This is the floor of a refrigerated laboratory cabinet on castors. It ties the side walls together and carries the cooling unit. x runs forward from the cabinet's rear plane, y from the middle, z up from the tray's underside.
- Side walls: inner faces at y = ±293.5 mm. Their 1.5 mm thick edges turn in as far as y = ±273, at x = 0 to 1.5 and 457 to 458.5.
- Castors underneath, on 3 mm steel pads, at x = 55 and 415, y = ±250, each with M6 screws on a 48 mm square. A 15 kg block stands over each rear one.
- Cooling unit, 13 kg: M8 screws at x = 65 and 405, y = ±135.
- Rear grille on x = 0: 4.8 mm tapping screws at y = 0 and ±190, z = 13.
- Load: 150 kg, at worst all on the front castors, and a 400 N lean on one of them: 1,472/2 + 400 = 1,136 N.
- 150 a year.

The tray must take up to 1,136 N from a front castor and join the two walls into one base. I make it of 1.9 mm steel sheet, laser-cut and folded, welded to the walls and powder coated with them.

It fills the 587 x 457 mm between the walls. All four edges turn up 22 mm, which stiffens the floor. The side flanges also give the walls a face to be welded to, and the rear one takes the grille's screws in three 3.7 mm pilot holes.

The front and rear flanges stop 24 mm short of the corners. At the rear the walls' own edges reach in 20.5 mm, so 3.5 mm stays free.

The sixteen castor holes are 7 mm for M6 screws. That leaves 0.5 mm all round for what welding pulls out of place. The cooling unit's four holes are 9 mm for M8.

The part in build123d (millimetres):

```python
"""Base tray. Here z = 0 is the ground under the castors; the tray's underside is at z = FOOT = 73.04."""

import math
from build123d import *

CUT = Mode.SUBTRACT
UP = (0, 0, 1)
FORE = (1, 0, 0)
SIDES = (-1, 1)
CLEAR = {3: 3.4, 4: 4.5, 5: 5.5, 6: 6.6, 8: 9}
PILOT = 3.7


def sin(a):
    return math.sin(math.radians(a))


def cos(a):
    return math.cos(math.radians(a))


def toward(at, direction):
    """The place whose z points along direction."""
    return Plane(at, z_dir=direction).location


DEPTH, HALF = 460, 295
SHEET = 1.52
HEAVY = 1.9
PLATE = 3.04
BEND, FLANGE = 2, 22
INNER = HALF - SHEET
CASTOR_H = 70
CASTOR_BOLTS = 48
PAD_INSET = 45
CASTORS = [(x, s * (HALF - PAD_INSET)) for x in (55, DEPTH - PAD_INSET) for s in SIDES]
FOOT = CASTOR_H + PLATE
TRAY_SCREWS = [(y, FOOT + 13) for y in (-190, 0, 190)]
UNIT_X = 235
UNIT_BOLTS = [(UNIT_X + a * 170, s * 135) for a in SIDES for s in SIDES]


def rounded_line(corners, radii, closed=True):
    ends = []
    for before, p, after, r in zip(corners[-1:] + corners[:-1], corners, corners[1:] + corners[:1], radii):
        a, b = ((q - p).normalized() for q in (before, after))
        half = a.get_angle(b) / 2
        ends.append((p + a * r * cos(half) / sin(half), p + (a + b).normalized() * (r / sin(half) - r), p + b * r * cos(half) / sin(half)) if r else (p,))
    edges = [Edge.make_three_point_arc(*e) for e in ends if len(e) > 1]
    return Wire(edges + [Edge.make_line(e[-1], f[0]) for e, f in zip(ends, ends[1:] + ends[:closed]) if (e[-1] - f[0]).length > 1e-6])


def outline(points):
    """A face through (x, y) corners; a third number rounds that corner."""
    return Face(rounded_line([Vector(*p[:2]) for p in points], [sum(p[2:]) for p in points]))


def oblong(x0, x1, y0, y1, r=0):
    return [(x0, y0, r), (x1, y0, r), (x1, y1, r), (x0, y1, r)]


def along_z(points, z0, z1):
    """An (x, y) outline extruded from z0 to z1; along_x takes (y, z)."""
    return Solid.extrude(Pos(0, 0, z0) * outline(points), (0, 0, z1 - z0))


def along_x(points, x0, x1):
    return Plane.YZ.location * along_z(points, x0, x1)


def block(x0, x1, y0, y1, z0, z1, r=0):
    return along_z(oblong(x0, x1, y0, y1, r), z0, z1)


def rod(d, z0, z1):
    return Solid.make_cylinder(d / 2, z1 - z0, Plane.XY.offset(z0))


def holes(places, direction, d, depth):
    add([toward(p, direction) * rod(d, 0, depth) for p in places], mode=CUT)


def beside(line, t):
    """The polyline that lies t to the left of line."""
    ways = [(Vector(*b) - Vector(*a)).normalized() for a, b in zip(line, line[1:])]
    normals = [Vector(-w.Y, w.X) for w in ways[:1] + ways + ways[-1:]]
    return [tuple(Vector(*p) + (a + b) * (t / (1 + a.dot(b))))[:2] for p, a, b in zip(line, normals, normals[1:])]


def folded(line, t, r=BEND):
    """The section of a sheet folded along line, with its thickness to the left."""
    left = [(b[0] - a[0]) * (c[1] - b[1]) > (b[1] - a[1]) * (c[0] - b[0]) for a, b, c in zip(line, line[1:], line[2:])]
    near, far = ([0, *(r + t * (turn == outer) for turn in left), 0] for outer in (True, False))
    return [(*p, k) for p, k in zip(line, near)] + [(*p, k) for p, k in zip(beside(line, t), far)][::-1]


def panel(corners, t, flanges, r=BEND):
    """A sheet with anticlockwise corners; flanges {edge: (short at its start, short at its end)} stand up along z."""
    with BuildPart() as sheet:
        add(along_z(corners, 0, t))
        edges = {k: (Vector(*corners[k]), Vector(*corners[(k + 1) % len(corners)])) for k in flanges}
        frames = {k: (Plane(a, x_dir=b - a, z_dir=UP).location, (b - a).length) for k, (a, b) in edges.items()}
        for frame, length in frames.values():
            add(frame * block(-20, length + 20, -1, r + t, 0, t), mode=CUT)
        for k, (frame, length) in frames.items():
            add(frame * along_x(folded([(0, FLANGE), (0, 0), (r + t + 1, 0)], t, r), flanges[k][0], length - flanges[k][1]))
    return sheet.part


def castor_bolts(x, y):
    return [(x + a * CASTOR_BOLTS / 2, y + s * CASTOR_BOLTS / 2) for a in SIDES for s in SIDES]


with BuildPart() as tray:
    add(Pos(0, 0, FOOT) * panel(oblong(0, DEPTH - 2 * SHEET, -INNER, INNER), HEAVY, {0: (8, 8), 1: (24, 24), 2: (8, 8), 3: (24, 24)}, HEAVY))
    holes([(*p, FOOT) for c in CASTORS for p in castor_bolts(*c)], UP, 7, HEAVY)
    holes([(*p, FOOT) for p in UNIT_BOLTS], UP, CLEAR[8], HEAVY)
    holes([(0, *p) for p in TRAY_SCREWS], FORE, PILOT, HEAVY)

result = tray.part
```
